The body of a one-tonne hand rack press joins the ram's guide to the work table. Distances run from the vertical ram axis and the bench.
- Guide a 25 mm square ram, rack rearward, and one 18 x 46 x 4 mm wear plate at its side, pushed by two M6 screws 36 mm apart.
- Carry the pinion shaft 25.5 mm behind, 239 mm up: journals 22 and 36 mm. Its 34.75 mm teeth enter from the lever side; a 35 mm collar holds it on the other. Each journal has a 6 mm press-in oiler above it.
- Take a front plate 13 mm ahead, on four M6 screws at 40 x 56 mm.
- Seat a 112 mm disc, 19 mm thick, 51 mm up; its 6 mm pin stands 37 mm behind.
- Let the ram, and shafts to 28 mm, pass below the disc, entering from the front.
- Leave 90 mm free behind the axis, to 90 mm above the disc.
- Load: 9.81 kN between ram and disc, with occasional overload.
- Two M12 bench bolts, 50 mm apart. Base within 300 x 160 mm; light to carry.
- 3,000 a year.

The load tries to open the throat, and overload is expected, so I want a metal that bends before it breaks: cast steel. Sand casting suits the bosses, ribs and flange at 3,000 a year.

The throat lies 105 mm behind the ram. Its flange, 118 mm wide and 9 mm thick at its middle, takes the tension; a 9 mm web joins it to an 18 mm rim at the back. At the flange's foot, where the web pulls on it, the blend grows to 12 mm and the rib below swells to 34 mm. A core hollows the base to 6.5 mm walls, and two solid bosses carry the bench bolts.

The ram channel is 25.1 mm wide and open to the front, so it can be milled straight in and the ram laid in mesh. The cross bore is 36 mm from the lever side, which passes the teeth, then steps to 22 mm. A 40 mm fork under the ram opens to the front. Seat, feet, head face and boss faces carry 3 mm of machining stock.

CAD program (build123d, mm):

```python
"""Frame."""

from functools import cache
from math import radians, tan
from build123d import *

M6 = 6
DRAFT, CHAMFER = 1, 1
MODULE = 2.5
TEETH = 11
SHIFT = 0.7
PITCH_R = MODULE * TEETH / 2
RAM = 25
RACK_X = MODULE - RAM / 2
PINION_X, PINION_Z = RACK_X - PITCH_R - SHIFT * MODULE, 239
STOCK, EDGE_R, BLEND_R = 3, 2.5, 3  # machining stock, outside edges, inside corners
BASE_REAR, BASE_FRONT, REAR_W, FRONT_W, CORNER_R = -247, 23, 118, 141, 15
FLARE_X, FLARE_R = (-95, -68), 25
DECK_Z, SEAT_Z = 46, 51
SEAT_X, SEAT_R, SEAT_SLOPE = -20, 69.5, 42
FORK_W = 40
RELIEF_X, RELIEF_H = (-194, -32), 4.5
WALL, RIB, ROOF_Z = 6.5, 8, 38.5  # hollow underside
KEEL = [(-160, RIB), (-120, 34), (-85, 34), (-50, 18), (0, 18)]  # x and width of the rib where it swells under the throat
PIN_SPOT_Z = 6  # spot face under the anvil's pin
BASE_HOLE, BENCH_X = 13, -181
BENCH_PITCH, BENCH_BOSS_D = 50, 22  # between the two bench bolts, and the bosses that carry them down to the bench
BASE_HOLES = [(BENCH_X, -BENCH_PITCH / 2), (BENCH_X, BENCH_PITCH / 2), (-230, -25), (-211, -40), (-147, -40)]  # two for the bench bolts, then three through the deck alone
THROAT_X, THROAT_R, FLANGE_T, FLANGE_TAPER_X, FLANGE_TAPER = -105, 60, 9, -86, 35
FOOT_R = 12  # the blend at the flange's foot grows to this behind the anvil, where the web pulls on it
BACK_X, BACK_R, KINK_Z, KINK_R, HEEL_ANGLE = -217, 80, 113, 10, 22.5
WEB_T, RIM_T, RIM_W, RIM_R, RIM_SLOPE = 9, 18, 10, 2, 20
GRIP_X, GRIP_Z, GRIP_L, GRIP_H, BEAD_W = -118, 226, 68, 24, 9
HEAD_FRONT, HEAD_W, HEAD_H, HEAD_R = 13, 56, 72, 30
HEAD_BOTTOM, HEAD_TOP = PINION_Z - HEAD_H / 2, PINION_Z + HEAD_H / 2
COLLAR_BOSS_D, COLLAR_BOSS_Y, LEVER_BOSS_D, LEVER_BOSS_Y = 44, -41, 52, 50
SMALL_BORE, LARGE_BORE, SHOULDER_Y = 22, 36, -14
RAM_PLAY = 0.05
SIDE_SCREW_X, SIDE_SCREW_PITCH = 2, 36
SPOT_D, SPOT_DEPTH = 13, 1.5  # spot faces under the side lock nuts
BOLT_PITCH = (40, 56)
BOLT_HOLE_DEPTH = 17
OILER_D = 6
OILER_L = 6
OILER_PROUD = 1
OIL_HOLE = 3
OILERS = [(-35, COLLAR_BOSS_D / 2), (42, LEVER_BOSS_D / 2)]  # y and height above the shaft's axis
WEAR_W = 18
WEAR_H = 46
WEAR_PLAY = 0.3
RECESS_DEPTH, RECESS_R = 6.5, 3  # in the cheek: its round corners lie behind the plate
ANVIL_X = -37
PIN_D = 6
PIN_DEPTH = 11
PIN_HOLE = 6.1
UP = (Align.CENTER, Align.CENTER, Align.MIN)
DOWN = (Align.CENTER, Align.CENTER, Align.MAX)


def side(y=0):
    """The x, z plane at y, facing the collar side."""
    return Plane.XZ.offset(-y)


def corners(sketch, *points):
    """The sketch's vertices nearest to these points."""
    return [sketch.vertices().sort_by_distance(p)[0] for p in points]


def edges_in(part, plane):
    """The part's edges that lie in a plane."""
    return part.edges().filter_by(lambda e: all(plane.contains(e @ t, 1e-4) for t in (0, 0.5, 1)))


def drafted(outline, plane, depth, angle=DRAFT):
    """The outline raised from a plane, its walls leaning in by the angle."""
    with BuildPart() as block:
        extrude(plane * outline, depth, dir=plane.z_dir)
        draft(block.faces().filter_by(lambda f: abs(f.normal_at().dot(plane.z_dir)) < 0.01), plane, angle)
    return block.part


def base_plan(inset=0):
    """The collar side's half of the base's outline, drafted at both ends."""
    lean = tan(radians(DRAFT)) / 2
    rear, front, y0, y1 = BASE_REAR + inset, BASE_FRONT - inset, inset - REAR_W / 2, inset - FRONT_W / 2
    ends = [(rear + lean * REAR_W, y0), (front - lean * FRONT_W, y1)]
    flare = [(FLARE_X[0], y0), (FLARE_X[1], y1)]
    with BuildSketch() as plan:
        Polygon((rear, 0), ends[0], *flare, ends[1], (front, 0))
        fillet(corners(plan, *flare), FLARE_R)
        fillet(corners(plan, *ends), CORNER_R - inset)
    return plan.sketch


def flange_profile(y, foot_r):
    """The section through base and throat flange at y, less its draft."""
    lean = abs(y) * tan(radians(DRAFT))
    rear, front, deck = BASE_REAR - 5, BASE_FRONT + 5, DECK_Z - lean
    inner, outer = (THROAT_X - lean, HEAD_BOTTOM + lean), (THROAT_X - FLANGE_T + lean, HEAD_BOTTOM + FLANGE_T - lean)
    foot, heel = (inner[0], deck), (outer[0], deck)
    with BuildSketch() as profile:
        Polygon((rear, -10), (front, -10), (front, deck), foot, inner, (PINION_X, inner[1]), (PINION_X, outer[1]), outer, heel, (rear, deck))
        for corner, r in ((inner, THROAT_R + lean), (outer, THROAT_R + FLANGE_T - lean), (heel, BLEND_R + lean), (foot, foot_r)):
            fillet(corners(profile, corner), r)
    return side(y) * profile.sketch


def base_and_flange():
    """Half the base, with the throat flange that grows out of it and narrows toward the head."""
    rear = BASE_REAR - 5
    knee = Vector(FLANGE_TAPER_X, -REAR_W / 2)
    with BuildSketch() as taper:
        Polygon((rear, knee.Y), (rear, -FRONT_W), (0, -FRONT_W), (0, knee.Y - knee.X * tan(radians(FLANGE_TAPER))), knee)
        fillet(corners(taper, knee), FLARE_R)
    plan, above_base = base_plan().moved(Pos(Z=-STOCK)), taper.sketch.moved(Pos(Z=KINK_Z))
    with BuildPart() as half:
        loft([flange_profile(0, FOOT_R), flange_profile(-FRONT_W / 2 - 1, BLEND_R - 1)], ruled=True)
        extrude(plan, HEAD_TOP, dir=(0, 0, 1), mode=Mode.INTERSECT)
        extrude(above_base, HEAD_TOP, dir=(0, 0, 1), mode=Mode.SUBTRACT)
        skin = half.faces().filter_by(lambda f: f.center().Y < -1 and f.center().Z > 0)
        walls = skin.filter_by(lambda f: abs(f.normal_at().Z) < 1e-6 and (f.center().Z < DECK_Z or f.normal_at().Y < -0.5))
        tops = (skin - walls).filter_by(lambda f: f.center().X < PINION_X - 1)
        fillet([e for e in walls.edges() if e in tops.edges()], EDGE_R)
    return half.part


def column():
    """Half the web, with its raised rim and the beaded carrying slot."""
    foot_z, arch = DECK_Z - 3, (THROAT_X - FLANGE_T / 2, HEAD_BOTTOM + FLANGE_T / 2)
    heel_x = BACK_X - (KINK_Z - foot_z) * tan(radians(HEEL_ANGLE))
    kink, top = (BACK_X, KINK_Z), (BACK_X, HEAD_TOP)
    with BuildSketch() as outline:
        Polygon((heel_x, foot_z), (arch[0], foot_z), arch, (RACK_X, arch[1]), (RACK_X, HEAD_TOP), top, kink)
        fillet(corners(outline, top), BACK_R)
        fillet(corners(outline, arch), THROAT_R + FLANGE_T / 2)
        fillet(corners(outline, kink), KINK_R)
    kink, top = (BACK_X + RIM_W, KINK_Z - 2), (BACK_X + RIM_W, HEAD_TOP - RIM_W)
    with BuildSketch() as panel:
        Polygon((heel_x + RIM_W, foot_z - 2), (0, foot_z - 2), (0, top[1]), top, kink)
        fillet(corners(panel, top), BACK_R - RIM_W)
        fillet(corners(panel, kink), KINK_R + RIM_W)
    with BuildSketch() as grip, Locations((GRIP_X, GRIP_Z)):
        SlotOverall(GRIP_L, GRIP_H)
    with BuildSketch() as bead, Locations((GRIP_X, GRIP_Z)):
        SlotOverall(GRIP_L + 2 * BEAD_W, GRIP_H + 2 * BEAD_W)
    with BuildPart() as half:
        add(drafted(outline.sketch, side(), RIM_T / 2))
        add(drafted(panel.sketch, side(-WEB_T / 2), RIM_T / 2, -RIM_SLOPE), mode=Mode.SUBTRACT)
        add(drafted(bead.sketch, side(-WEB_T / 2), (RIM_T - WEB_T) / 2, RIM_SLOPE))
        add(drafted(grip.sketch, side(), RIM_T, -3 * DRAFT), mode=Mode.SUBTRACT)
        fillet(edges_in(half, side(-RIM_T / 2)).filter_by(lambda e: e.length > 1.5 * RIM_W), RIM_R)
    return half.part


def head():
    """Half the head: a block with a round back."""
    front, nape, crown = HEAD_FRONT + STOCK, (PINION_X, PINION_Z + HEAD_R), (PINION_X, HEAD_TOP)
    chin = Vector(PINION_X, PINION_Z) + Vector(HEAD_R, 0).rotate(Axis.Z, 225)
    with BuildSketch() as outline:
        Polygon((chin.X, HEAD_BOTTOM), (front, HEAD_BOTTOM), (front, HEAD_TOP), crown, nape, chin)
        with Locations((PINION_X, PINION_Z)):
            Circle(HEAD_R)
        fillet(corners(outline, chin), BLEND_R + 1)
        fillet(corners(outline, nape), RIM_R)
        fillet(corners(outline, crown), BLEND_R + 0.5)
    with BuildPart() as half:
        add(drafted(outline.sketch, side(), HEAD_W / 2))
        fillet(edges_in(half, side(-HEAD_W / 2)).filter_by(lambda e: e.center().X < HEAD_FRONT), EDGE_R)
    return half.part


def seat_pad():
    """Half the raised seat of the anvil, as cast."""
    front, foot_z = BASE_FRONT + 7, DECK_Z - 3
    with BuildSketch() as outline:
        with BuildLine():
            Polyline((SEAT_X, -SEAT_R), (front, -SEAT_R), (front, SEAT_R), (SEAT_X, SEAT_R))
            ThreePointArc((SEAT_X, SEAT_R), (SEAT_X - SEAT_R, 0), (SEAT_X, -SEAT_R))
        make_face()
        fillet(outline.vertices().group_by(Axis.X)[-1], CORNER_R + 5)
    with BuildPart() as pad:
        add(drafted(outline.sketch, Plane.XY.offset(foot_z), 2 * STOCK + SEAT_Z - foot_z, SEAT_SLOPE))
        extrude(base_plan(), KINK_Z, dir=(0, 0, 1), mode=Mode.INTERSECT)
        split(bisect_by=Plane((0, -SEAT_R, SEAT_Z + STOCK)).rotated((DRAFT, 0, 0)), keep=Keep.BOTTOM)
    return pad.part


def across(y):
    """The plane at y on the pinion's axis, facing away from the web."""
    return Plane((PINION_X, y, PINION_Z), x_dir=(1, 0, 0), z_dir=(0, y, 0))


def boss(d, face_y, blend):
    """A bearing boss as cast, blended into the side of the head."""
    root, top = HEAD_W / 2 - abs(face_y), STOCK
    with BuildPart() as part:
        with BuildSketch(Plane.XZ):
            foot = (d / 2 + (top - root) * tan(radians(DRAFT)), root)
            with BuildLine():
                Polyline((foot[0], root + blend), (d / 2, top), (0, top), (0, root), (foot[0] + blend, root))
                RadiusArc((foot[0] + blend, root), (foot[0], root + blend), blend)
            make_face()
        revolve(axis=Axis.Z)
    return part.part.moved(across(face_y).location)


@cache
def frame_body():
    """The outside of the casting, with its machining stock."""
    with BuildPart() as body:
        add([base_and_flange(), column(), head()])
        web = body.faces().filter_by(lambda f: side(-WEB_T / 2).contains(f.center(), 1e-4)).sort_by(SortBy.AREA)[-1]
        heel = body.edges().filter_by(lambda e: e.center().X < BACK_X and abs(e.center().Z - DECK_Z) < 0.3)
        fillet(web.edges() + heel.filter_by_position(Axis.Y, -RIM_T / 2 - 0.5, -WEB_T / 2 - 0.1), BLEND_R)
        add(seat_pad())
        mirror(about=Plane.XZ)
        add([boss(COLLAR_BOSS_D, COLLAR_BOSS_Y, BLEND_R), boss(LEVER_BOSS_D, LEVER_BOSS_Y, 1)])
    return body.part


@cache
def base_hollow():
    """What the core takes out of the base: a pocket on each side of the rib, the relief and the fork."""
    keel = [(x, -width / 2) for x, width in KEEL]
    with BuildSketch() as plan:
        add(base_plan(WALL))
        Rectangle(-2 * BASE_REAR, RIB, mode=Mode.SUBTRACT)
        SlotCenterPoint((FORK_W, 0), (0, 0), FORK_W + 2 * WALL, mode=Mode.SUBTRACT)
        Polygon((KEEL[0][0], 0), *keel, (0, 0), mode=Mode.SUBTRACT)
        fillet(corners(plan, (BASE_REAR, 0), (-FORK_W / 2, keel[-1][1]), (BASE_FRONT, -FORK_W / 2)), BLEND_R + 2)
        fillet(corners(plan, *keel[:-1]), CORNER_R)
        with Locations(BASE_HOLES[0]):
            Circle(BENCH_BOSS_D / 2, mode=Mode.SUBTRACT)
    with BuildPart() as relief:
        with BuildSketch(Plane.XZ), Locations((sum(RELIEF_X) / 2, -STOCK)):
            Trapezoid(RELIEF_X[1] - RELIEF_X[0] + STOCK, RELIEF_H + STOCK, 60, align=(Align.CENTER, Align.MIN))
        extrude(amount=FRONT_W, both=True)
        with Locations(*BASE_HOLES[:2]):
            Cylinder(BENCH_BOSS_D / 2 + 1, ROOF_Z, mode=Mode.SUBTRACT)
    with BuildPart() as hollow:
        add(drafted(plan.sketch, Plane.XY.offset(-STOCK), ROOF_Z + STOCK))
        fillet(hollow.edges().group_by(Axis.Z)[-1], BLEND_R)
        mirror(about=Plane.XZ)
        add(relief.part)
        with BuildSketch(Plane.XY.offset(-STOCK)):
            SlotCenterPoint((FORK_W, 0), (0, 0), FORK_W)
        extrude(amount=SEAT_Z + 3 * STOCK)
    return hollow.part


@cache
def frame_casting():
    with BuildPart() as casting:
        add(frame_body())
        add(base_hollow(), mode=Mode.SUBTRACT)
        mouth = casting.edges().filter_by(Axis.Z).filter_by(lambda e: abs(abs(e.center().Y) - FORK_W / 2) < 0.01)
        fillet(mouth.group_by(Axis.X)[-1], BLEND_R + 1)
    return casting.part


with BuildPart() as frame:
    add(frame_casting())
    split(bisect_by=Plane.XY)  # feet
    with Locations((SEAT_X, 0, SEAT_Z)):  # seat
        Box(2 * SEAT_R, FRONT_W, 2 * STOCK, align=UP, mode=Mode.SUBTRACT)
    with BuildSketch(Plane.YZ.offset(HEAD_FRONT)), Locations((0, PINION_Z)):  # face for the front plate
        Rectangle(2 * HEAD_W, 2 * HEAD_H)
    extrude(amount=STOCK, mode=Mode.SUBTRACT)
    with Locations((RAM / 2, 0, HEAD_BOTTOM)):  # channel for the ram
        Box(2 * (RAM + RAM_PLAY), RAM + 2 * RAM_PLAY, HEAD_H, align=UP, mode=Mode.SUBTRACT)
    with BuildSketch(Plane.YZ.offset(HEAD_FRONT)), Locations((-RAM / 2 - RAM_PLAY, PINION_Z)):  # recess for the side wear plate
        RectangleRounded(2 * RECESS_DEPTH, WEAR_H + 2 * WEAR_PLAY, RECESS_R)
    extrude(amount=-WEAR_W - 2 * WEAR_PLAY, mode=Mode.SUBTRACT)
    with Locations(across(COLLAR_BOSS_Y)):
        Cylinder(COLLAR_BOSS_D, STOCK, align=UP, mode=Mode.SUBTRACT)
    with Locations(across(LEVER_BOSS_Y)):
        Cylinder(LEVER_BOSS_D, STOCK, align=UP, mode=Mode.SUBTRACT)
        CounterBoreHole(SMALL_BORE / 2, LARGE_BORE / 2, LEVER_BOSS_Y - SHOULDER_Y)
    with Locations(Plane.YZ.offset(HEAD_FRONT) * Pos(0, PINION_Z)), GridLocations(*BOLT_PITCH, 2, 2):
        Hole(M6 / 2, BOLT_HOLE_DEPTH)
    with Locations(side(-HEAD_W / 2) * Pos(SIDE_SCREW_X, PINION_Z)), GridLocations(0, SIDE_SCREW_PITCH, 1, 2):
        CounterBoreHole(M6 / 2, SPOT_D / 2, SPOT_DEPTH, HEAD_W / 2)
    for y, height in OILERS:
        with Locations((PINION_X, y, PINION_Z + height)):
            Hole(OILER_D / 2, OILER_L - OILER_PROUD)
            with Locations((0, 0, OILER_PROUD - OILER_L)):  # the drill's point is the oiler's stop
                Cone(OIL_HOLE / 2, OILER_D / 2, 0.9, align=DOWN, mode=Mode.SUBTRACT)
            Hole(OIL_HOLE / 2, height)
    with Locations(*BASE_HOLES):
        Cylinder(BASE_HOLE / 2, SEAT_Z, align=UP, mode=Mode.SUBTRACT)
    with Locations(Pos(ANVIL_X, 0) * Rot(X=180)):
        CounterBoreHole(PIN_HOLE / 2, SPOT_D / 2, PIN_SPOT_Z, SEAT_Z)
    with Locations((ANVIL_X, 0, SEAT_Z)):
        CounterSinkHole(PIN_HOLE / 2, PIN_D / 2 + CHAMFER, PIN_DEPTH, 90)

result = frame.part
```
